- Sits between a robot's shoulder housing and its upper arm, centres one on the other and shows as a bright line.
- Datum: the housing's face, z towards the arm. The arm's face is at z = 4.5.
- The housing's face is 116 mm across and the arm's 115.5, each with an 86 mm bore at least 5 mm deep.
- Ten M4 screws pass through on a 97 mm circle at 0°, 25°, 50°, 130°, 155°, 180°, 205°, 230°, 310° and 335°.
- A 3 mm dowel, 10 long, at radius 47.5, 8°, is held here and enters a slot on either side.
- A loom 5 mm thick runs through the middle with its plugs.
- Bending across the seam: 217 N m at peak.
- One in each arm, 600 a year.

With spigots on the ring, both castings need only a plain bore, which is easy to machine to size. The ring itself is turned from 6061-T6 tube, drilled, polished and chrome plated. The spigots and the dowel's hole are masked from the plating: a coat some 0.02 mm thick would add 0.04 mm to a spigot's diameter, more than its 0.03 mm of play.

A spigot 4 mm long stands on each side, 85.97 mm across for the 86 mm bores. That is short enough not to touch the bottom at 5 mm. The bore is 81 mm, which leaves the spigots 2.5 mm thick and a wide way for the plugs.

Between the spigots, the 4.5 mm flange is simply clamped. Bent about the line from 0° to 180°, where the screws have the shortest levers, the outermost get 217 × 0.037 / (4 × 0.037² + 4 × 0.0205²) = 1.1 kN each, well under the 4 kN or so that an M4 is tightened to, so the faces stay closed. The screw holes have 4.5 mm of clearance diameter and locate nothing. The dowel is pressed into a 2.98 mm hole, so it can't drop out while the seam is put together.

The model, in CadQuery:

```python
"""Shoulder seam ring."""

import math
import cadquery as cq

LEAD_IN = 0.5
PLAY = 0.03  # off each spigot
GRIP = 0.02  # of pressed pins
SPIGOT = 4  # it centres a link before the dowel enters
DOWEL = 3  # ISO 2338
DOWEL_SEAT = DOWEL - GRIP
LINK_SCREW = 4
CLEAR = {LINK_SCREW: 4.5}

d = 117  # housing
ring = 4.5  # width of the chrome-plated seam ring
pilot = 86  # bore of the branch
link_circle = 97
link_angles = (0, 25, 50, 130, 155, 180, 205, 230, 310, 335)  # where a straight driver passes over the cap's rim or under the deck
count = 12  # screws at each face

branch_r = d / 2 - 0.5
step = 360 / count
seam_bore_r = pilot / 2 - 2.5


def polar(r, angle):
    return r * math.cos(math.radians(angle)), r * math.sin(math.radians(angle))


dowel_at = polar(link_circle / 2 - 1, step / 4 + 0.5)

spigots = cq.Workplane("XY", origin=(0, 0, -SPIGOT)).circle((pilot - PLAY) / 2).extrude(ring + 2 * SPIGOT)

seam_ring = (
    cq.Workplane("XY")
    .circle(branch_r)
    .extrude(ring)
    .edges("%CIRCLE")
    .chamfer(0.3)
    .union(spigots)
    .faces(">Z")
    .workplane(origin=(0, 0, 0))
    .hole(2 * seam_bore_r)
    .faces("<Z or >Z")
    .edges()
    .chamfer(LEAD_IN)
)

result = (
    seam_ring
    .faces(">Z")
    .workplane(origin=(0, 0, 0))
    .pushPoints([polar(link_circle / 2, a) for a in link_angles])
    .hole(CLEAR[LINK_SCREW])
    .faces(">Z")
    .workplane(origin=(0, 0, 0))
    .pushPoints([dowel_at])
    .hole(DOWEL_SEAT)
)
```
